A pump motor's front ball bearing, 62 across outside, lies flush with the rear face of its housing's hub, which is 94 across. This part must keep the bearing's outer ring from moving back, while the inner ring (about 40 across) and a 40 shaft turn freely inside it. Water pressure on the shaft's end pushes backwards with about 630 N in service and 950 N under test. Three M5 screws come through the hub from the front, on a 39 radius at 120°, and reach 5.5 past its rear face. The place is closed, dry and warm; 1,500 are needed each year.

This is a flat ring, so it is laser cut from 6 mm mild steel, then drilled, tapped and zinc plated. Its 54 bore covers 4 of the bearing's outer ring all round and leaves 7 to the shaft and the inner ring.

The thickness comes from the threads. The screws enter from the front, so the ring has to be its own nut. At 6 thick it uses the full 5.5 of screw. Under test each screw carries 950 / 3 = 317 N, or about 22 MPa on the 14.2 mm² of an M5.

The outside matches the hub's 94, which leaves 5.5 of steel outside each hole.

The model, in CadQuery:

```python
"""Bearing retainer."""

import cadquery as cq

RETAINER_D, RETAINER_BORE, RETAINER_T, RETAINER_CIRCLE_R, RETAINER_SCREW_D = 94, 54, 6, 39, 5

result = (
    cq.Workplane("XY")
    .circle(RETAINER_D / 2)
    .circle(RETAINER_BORE / 2)
    .extrude(RETAINER_T)
    .faces(">Z")
    .workplane(origin=(0, 0, RETAINER_T))
    .polarArray(RETAINER_CIRCLE_R, 90, 360, 3)
    .hole(RETAINER_SCREW_D)
)
```
